Just above the feeder's drive wheel, one block has to steer the solder wire into the nip and carry the switch that reports an empty reel.

Datum: the wire's line, at the nip and on the mounting plate's face; x right, z up, and depth measured out from the plate. The wire runs down at x = 0, 18.5 mm deep. The drive wheel reaches z = 12, a pressure lever stands left of x = -4.5, and another block begins at z = 28. The plate has M3 threads at x = 7 and 19, z = 16.5.

The nozzle has a 4.02 mm stem, 7 mm long, pressed in from below, and a nose of equal length. The slotted switch is 22 mm tall, 7 mm wide and 26 mm long over its foot, with M3 holes 19 mm apart and its lead in the middle. Its beam lies 18.5 mm above the foot. 300 a year, with only the wire's drag as load.

Only 16 mm of height is free between wheel and upper block, so the switch has to lie on its side. Its beam is 18.5 mm from its foot, which puts the face it is screwed to at x = 18.5. The block becomes an L: a floor 7 mm thick from z = 13 to 20, and a 6 mm wall that rises to 27.6.

The floor clears the wheel by 1 mm and is as thick as the nozzle's stem is long. The nozzle's nose then ends 6 mm above the nip, so thin wire has little room to stray. The left edge at x = -3.5 stays 1 mm off the lever.

The 33 mm depth holds the whole foot of the switch. Two long M3 screws pass through the floor into the plate, with 1.8 mm of metal above and below them. A 4.5 mm hole in the wall lets the lead out. I mill it from 6061, step and nozzle seat in one set-up, so that beam and wire meet.

The part in FreeCAD (millimetres):

```python
"""Guide block. Carries the run-out switch ahead of the drive, and under it a nozzle that ends just above the nip."""

import FreeCAD as App
import Part
from FreeCAD import Vector

X, Y, Z = Vector(1, 0, 0), Vector(0, 1, 0), Vector(0, 0, 1)

CLEAR = {2: 2.4, 3: 3.4, 4: 4.5, 5: 5.5, 6: 6.6, 8: 9}  # ISO 273 medium
SENSOR_HOLES = (-9.5, 9.5)
WIRE_Y = -18.5
GUIDE_BLOCK_Z, GUIDE_BLOCK_D, RUN_OUT_AT = (13, 20, 27.6), 33, Vector(-WIRE_Y, WIRE_Y, 23.8)  # underside, step and top; depth; the switch's foot
GUIDE_BLOCK_SCREWS = [Vector(x, 0, 16.5) for x in (7, 19)]


def drill(solid, points, out, d, depth):
    """Holes from points on a face that looks along out."""
    return solid.cut([Part.makeCylinder(d / 2, depth, p, -out) for p in points])


(low, step, top), wall = GUIDE_BLOCK_Z, RUN_OUT_AT.x
corners = [(-3.5, low), (wall + 6, low), (wall + 6, top), (wall, top), (wall, step), (-3.5, step)]
profile = Part.makePolygon([Vector(x, -GUIDE_BLOCK_D, z) for x, z in corners + corners[:1]])
guide = Part.Face(profile).extrude(Y * GUIDE_BLOCK_D)
guide = drill(guide, [Vector(0, WIRE_Y, step)], Z, 4, step - low)
guide = drill(guide, GUIDE_BLOCK_SCREWS, Y, CLEAR[3], GUIDE_BLOCK_D)
guide = drill(guide, [RUN_OUT_AT + Vector(0, y, 0) for y in SENSOR_HOLES], -X, 3, 6)
guide = drill(guide, [RUN_OUT_AT], -X, 4.5, 6)

result = guide.removeSplitter()
Part.show(result)
```
